Between a floor robot's swing arm and its squeegee beam goes a carrier that rocks with the floor. Origin is the arm's swing axis, y to the rear, symmetrical in x.

It rides on two spherical bearings at (0, 118) and (0, 218), with 19 mm outer races 6 mm wide, bonded in. Two 13 mm screw heads on the arm, at (±32, 218), stop its rocking at 1.5°. The beam lies against its underside, held by M6 bolts at (±66, 287) with 12 mm slip washers and thumb nuts on top. If the beam catches on something, it must come away to the rear by itself, even when it is caught low down. A 38 mm suction pipe rises at (0, 302).

With the arm swung 30° either way, stay clear of fixed rollers that fill |x| over 159 between y = 120 and 170. The floor pushes up with 100 N. Wet; 200 a year.

The loads are small, so the bearings set the thickness: 8 mm plate holds a 6 mm race with 1 mm to spare on each side. It is stainless 304, laser cut, with both bearing holes reamed, then tumbled because hands go there.

The front is only 34 to 40 mm wide and spreads to 88 mm over the stop screws. Swung to 30°, it passes the rollers with more than 8 mm to spare. Behind that it splits into two legs, at least 60 mm apart, round the suction pipe.

Each bolt sits in a 6.6 mm slot that opens to the rear 9 mm behind it. A snag drags the beam back by 15 mm, and bolts and washers are free. A low snag also tips the beam, so its rear presses up on the yoke and stretches the bolts, which would lock the clamps. Beside each slot a heel therefore runs on to 33 mm behind the bolt. The longer lever cuts the extra bolt pull to about a quarter.

The model, in FreeCAD:

```python
"""Squeegee yoke. On impact the beam slides out of its open slots; the long heels keep a low snag from prising the clamps tight."""

import math
import FreeCAD as App
import Part
from FreeCAD import Vector


def both(half):
    """A symmetric outline from its right half, which runs from the bottom to the top."""
    return half + [(-u, *rest) for u, *rest in half[::-1]]


def pair(*spots):
    """Each spot and its mirror image."""
    return [(side * u, *rest) for u, *rest in spots for side in (1, -1)]


def oblong(u, v, width, height, r):
    """A rectangle about (u, v), as corners (u, v, radius)."""
    return [(u + a * width / 2, v + b * height / 2, r) for a, b in ((1, -1), (1, 1), (-1, 1), (-1, -1))]


CLEAR = {3: 3.4, 4: 4.5, 5: 5.5, 6: 6.6, 8: 9, 10: 10.5}  # clearance holes
SHEET = 3
LIFT = 60
ARM_T = 8
BLADE_H = 42
BEAM_Z = LIFT + BLADE_H
BEAM_TOP = BEAM_Z + SHEET
YOKE_PIVOTS = [(0, 118), (0, 218)]
ROLL_STOP_X = 32
RACE_D = 19
STUDS = pair((66, 287))  # bolts that clamp by their heads; the beam's thread only keeps them captive
BREAK_AWAY, HEEL, SLIP_WASHER = 9, 33, (12, 1.6)  # behind the studs: where the slots open, and where the yoke ends


def edges_of(corners, z):
    """The lines and arcs of an outline, in order."""
    turns = []
    for a, b, c in zip(corners[-1:] + corners[:-1], corners, corners[1:] + corners[:1]):
        p, r = Vector(b[0], b[1], z), b[2]
        e = (p - Vector(a[0], a[1], z)).normalize()
        f = (Vector(c[0], c[1], z) - p).normalize()
        half = e.getAngle(f) / 2
        inward = (f - e).normalize()
        turns.append((p - e * (r * math.tan(half)), p + inward * (r * (1 / math.cos(half) - 1)), p + f * (r * math.tan(half))))
    edges = []
    for (start, middle, end), (following, _, _) in zip(turns, turns[1:] + turns[:1]):
        edges.append(Part.Arc(start, middle, end).toShape())
        if (following - end).Length > 1e-6:
            edges.append(Part.LineSegment(end, following).toShape())
    return edges


def outline(corners, z):
    """The face inside an outline at height z."""
    return Part.Face(Part.Wire(edges_of(corners, z)))


def stadium(u, v, width, height):
    return oblong(u, v, width, height, min(width, height) / 2)


(x, y), (_, fore), (_, aft) = STUDS[0], *YOKE_PIVOTS
inner = x - SLIP_WASHER[0] / 2 - 2
up = Vector(0, 0, ARM_T)

yoke = outline(both([(17, fore - 18, 14), (20, aft - 50, 60), (ROLL_STOP_X + 12, aft - 10, 20), (ROLL_STOP_X + 12, aft + 20, 20), (x + 18, y - 12, 12), (x + 18, y + BREAK_AWAY, 4),
                     (inner, y + BREAK_AWAY, 2), (inner, y + HEEL, 4), (x - 26, y + HEEL, 4), (30, 268, 12)]), BEAM_TOP).extrude(up)
for u, v in STUDS:
    slot = outline(stadium(u, v + 12, CLEAR[6], 24 + CLEAR[6]), BEAM_TOP).extrude(up)
    yoke = yoke.cut(slot)
for u, v in YOKE_PIVOTS:
    yoke = yoke.cut(Part.makeCylinder(RACE_D / 2, ARM_T, Vector(u, v, BEAM_TOP)))

result = yoke.removeSplitter()
Part.show(result)
```
